- Back half of a small tilting camera housing; 200,000 a year.
- Datum: tilt axis, x right, y toward the view, z up. The joint with the front half is at y 0.
- Front half's outline there, right side (x, z): (10.2, -15.3), (11.8, -13.6), (12.7, 5.5), (10.6, 8.4); the left mirrors it.
- The front half has bosses for 1.4 mm screws at (-6.6, 3.6) and (6.8, -10.0).
- Trunnions: 3.8 mm square pegs on the tilt axis, standing on a corner, from x ±10.4 outward, with round collars, 5.6 mm across, from x ±12.8 outward. The two halves must grip them without play, against 7 mN m.
- Crank pins, 1.5 mm across, at y -4.2, z 4.2, end at x ±12.9. A link and a spring hook must not slip off them.
- Flat flex, up to 12.5 mm wide with its end fitting, leaves to the rear at z -0.5.
- A fixed wall stands 16.4 mm behind the axis; the housing tilts 90° past it.

This half closes the camera and clamps its trunnions, so I make it a stiff ABS cup with 0.95 mm walls and a 1.05 mm floor, moulded in one straight pull.

It is 6.0 mm deep. With 4° of draft its lower rear edge lies 16.0 mm from the axis, so it passes the wall with about 0.4 mm to spare. At a little over 7 mm deep it would touch.

Each side has half of a square seat, 0.03 mm smaller than the peg. The screws draw the halves together on it, which takes out the play that would make the picture shake. Because the square stands on a corner, each half forms a plain V and needs no slide.

Pads at x ±12.8 close the ends of the crank pins to 0.1 mm, so link and hook stay on without clips. The screws sit in wells from behind, and a 13.0 x 1.1 mm slot passes the flex.

The model, in build123d:

```python
"""Camera rear shell."""

import math
from build123d import *

WALL = 0.9
HULL_WALL = 0.95  # the camera's side walls
DRAFT = 1.0
RIB_DRAFT = 0.6
CORNER_R, FOOT_R = 0.5, 0.3  # inside corners of the ABS pieces: between walls, and at the feet of bosses and ribs
CLEAR_D = 1.7
WELL_D, WELL_BORE = 5.0, 3.2  # a sunk screw seat
CAMERA = [(10.2, -15.3), (11.8, -13.6), (12.7, 5.5), (10.6, 8.4)]  # x, z from the tilt axis, right half
CAMERA_REAR = 6.0
CAMERA_DRAFT = 4.0
CAMERA_PAD_X = 12.8
CAMERA_SCREWS = [(-6.6, 3.6), (6.8, -10.0)]
FLEX_SLOT = (13.0, 1.1, -0.5)  # width, height and level of the way out for the flex and its end
CAMERA_FLOOR = 1.05
DRUM_PEG = 3.8
DRUM_COLLAR_D = 5.6
PEG_GRIP = 0.03  # the camera's screws draw its shells this tight on the drums' square pegs
CRANK_R = 5.9
CRANK_ANGLE = 135


def tan(angle):
    return math.tan(math.radians(angle))


def polar(radius, angle):
    return radius * math.cos(math.radians(angle)), radius * math.sin(math.radians(angle))


def both(half):
    """A symmetric outline, anticlockwise, from its right half."""
    return [*half, *[(-x, y) for x, y in reversed(half) if x]]


def oblong(x0, x1, y0, y1):
    (x0, x1), (y0, y1) = sorted((x0, x1)), sorted((y0, y1))
    return [(x0, y0), (x1, y0), (x1, y1), (x0, y1)]


def inset(points, by):
    """An anticlockwise outline with its edges moved inward, all alike or each by its own amount."""
    by = by if isinstance(by, list) else [by] * len(points)
    lines = []
    for a, b, amount in zip(points, [*points[1:], points[0]], by):
        length = math.dist(a, b)
        nx, ny = (a[1] - b[1]) / length, (b[0] - a[0]) / length
        lines.append((nx, ny, nx * a[0] + ny * a[1] + amount))
    return [((c * e - f * b) / (a * e - d * b), (a * f - d * c) / (a * e - d * b))
            for (a, b, c), (d, e, f) in zip([lines[-1], *lines], lines)]


def rounded(points, radii=0):
    """A closed outline with rounded corners."""
    radii = radii if isinstance(radii, list) else [radii] * len(points)
    corners, edges = [], []
    for a, b, c, radius in zip([points[-1], *points], points, [*points[1:], points[0]], radii):
        corner = Vector(b)
        if not radius:
            corners.append([corner])
            continue
        back, ahead = (Vector(a) - corner).normalized(), (Vector(c) - corner).normalized()
        half = math.radians(back.get_angle(ahead)) / 2
        run, middle = radius / math.tan(half), (back + ahead).normalized() * radius * (1 / math.sin(half) - 1)
        corners.append([corner + back * run, corner + middle, corner + ahead * run])
    for this, following in zip(corners, [*corners[1:], corners[0]]):
        if len(this) == 3:
            edges.append(Edge.make_three_point_arc(*this))
        edges.append(Edge.make_line(this[-1], following[0]))
    return Wire(edges)


def stack(*levels):
    """A solid ruled through (outline, z) levels."""
    return Solid.make_loft([outline.moved(Pos(0, 0, z)) for outline, z in levels], ruled=True)


def prism(points, z0, z1, draft=DRAFT, wall=0.0, radii=0):
    """An outline raised from z0 to z1, narrowing by the draft (widening if that is negative), less a wall."""
    drafts = draft if isinstance(draft, list) else [draft] * len(points)
    walls = [wall * math.hypot(1, tan(angle)) for angle in drafts]
    far = [w + abs(z1 - z0) * tan(angle) for w, angle in zip(walls, drafts)]
    return stack((rounded(inset(points, walls), radii), z0), (rounded(inset(points, far), radii), z1))


def post(x, y, d, z0, z1, draft=RIB_DRAFT):
    """A round boss or core pin of diameter d at z0, which narrows toward z1."""
    plane, height = Plane((x, y, z0), x_dir=(1, 0, 0), z_dir=(0, 0, math.copysign(1, z1 - z0))), abs(z1 - z0)
    if not draft:
        return Solid.make_cylinder(d / 2, height, plane)
    return Solid.make_cone(d / 2, d / 2 - height * tan(draft), height, plane)


def well_bore(x, y, joint_z, mouth_z):
    """The sunk seat of a screw that passes a floor at joint_z."""
    way = math.copysign(1, mouth_z - joint_z)
    return post(x, y, WELL_BORE, joint_z + way * WALL, mouth_z, -RIB_DRAFT) + post(x, y, CLEAR_D, joint_z - way, joint_z + 2 * way, 0)


def across_x(points, x0, x1):
    """A side profile (y, z) drawn out along x."""
    return Solid.extrude(Face(Plane.YZ.offset(x0) * (points if isinstance(points, Wire) else rounded(points))), (x1 - x0, 0, 0))


def along_y(points, y0, y1, draft=0.0, wall=0.0, radii=0):
    """A front profile (x, z) drawn out from y0 to y1, narrowing by the draft."""
    return Plane.XZ * prism(points, -y0, -y1, draft, wall, radii)


def block(x0, x1, y0, y1, z0, z1):
    return prism(oblong(x0, x1, y0, y1), z0, z1, 0)


def sided(shape):
    """A right-hand feature and its left-hand twin."""
    return [shape, shape.mirror(Plane.YZ)]


def corners(shape, way=1, least=20):
    """The edges at which a solid has an outer corner of some degrees; with way -1, an inner one. A room's outer corners are its moulding's inner ones."""
    sides = {}
    for face in shape.faces():
        for edge in face.edges():
            sides.setdefault(edge, []).append(face)
    normals = {edge: [face.normal_at(edge @ 0.5) for face in faces] for edge, faces in sides.items() if len(faces) == 2}
    return ShapeList(edge for edge, (a, b) in normals.items() if a.get_angle(b) > least and way * a.cross(b).dot(edge % 0.5) > 0)


def eased(room, mouth_z, radius=CORNER_R):
    """A room with its corners rounded, but for the rim of its mouth at that level."""
    return room.fillet(radius, [edge for edge in corners(room) if abs((edge @ 0.5).Z - mouth_z) > 0.01]) if radius else room


def footed(feature, floor_z, way=-1):
    """A boss or rib with a rounded foot, on a patch of its flat floor; with way 1 it hangs from a roof."""
    box, more = feature.bounding_box(), 1.6 * FOOT_R
    joined = feature + block(box.min.X - more, box.max.X + more, box.min.Y - more, box.max.Y + more, floor_z, floor_z + way * 0.5)
    return joined.fillet(FOOT_R, [edge for edge in corners(joined, -1) if abs((edge @ 0.5).Z - floor_z) < 0.01])


def round_x(y, z, d, x0, x1, draft=0.0):
    """A pin or bore along x."""
    return Plane.YZ * post(y, z, d, x0, x1, draft)


def facing(shape):
    """A feature drawn along z, laid along -y."""
    return Plane.XZ * shape


def diamond(across, x0, x1):
    """A square along x that stands on a corner."""
    half = across / math.sqrt(2)
    return across_x([(half, 0), (0, half), (-half, 0), (0, -half)], x0, x1)


def camera_room(depth, wall):
    """The room inside a half of the camera, whose floor lies at y = depth."""
    way = math.copysign(1, depth)
    room = prism(inset(both(CAMERA), -tan(CAMERA_DRAFT)), way, way * CAMERA_FLOOR * wall / HULL_WALL - depth, CAMERA_DRAFT, wall)
    return facing(eased(room, way, CORNER_R + (HULL_WALL - wall) / 2))


def drum_seats():
    return diamond(DRUM_PEG - PEG_GRIP, -15, 15)


def camera_half(depth, floor):
    """A cup from the joint to y = depth, with half of each drum's square seat."""
    with BuildPart() as cup:
        add(along_y(both(CAMERA), 0, depth, CAMERA_DRAFT, radii=1.2))
        add(round_x(0, 0, DRUM_COLLAR_D + 1.6, -CAMERA_PAD_X, CAMERA_PAD_X) & block(-15, 15, 0, math.copysign(2.9, depth), -5, 5))
        add([camera_room(floor, HULL_WALL), drum_seats()], mode=Mode.SUBTRACT)
    return cup.part


with BuildPart() as shell:
    add(camera_half(-CAMERA_REAR, -CAMERA_REAR))
    pin_y, pin_z = polar(CRANK_R, CRANK_ANGLE)  # pads close the gap at the ends of the crank pins, and keep the spring's loop on
    add(sided(along_y(oblong(CAMERA_PAD_X - 0.9, CAMERA_PAD_X, pin_z - 1, pin_z + 1), 0, pin_y - 0.9, RIB_DRAFT)))
    add([facing(footed(post(x, z, WELL_D, 0, CAMERA_REAR - 0.4, -RIB_DRAFT), CAMERA_REAR - CAMERA_FLOOR, 1)) for x, z in CAMERA_SCREWS])
    add([facing(well_bore(x, z, 0, CAMERA_REAR + 1)) for x, z in CAMERA_SCREWS], mode=Mode.SUBTRACT)
    with BuildSketch(Plane.XZ.offset(CAMERA_REAR)):
        with Locations((0, FLEX_SLOT[2])):
            RectangleRounded(*FLEX_SLOT[:2], 0.4)
    extrude(amount=-1.5, mode=Mode.SUBTRACT)

result = shell.part
```
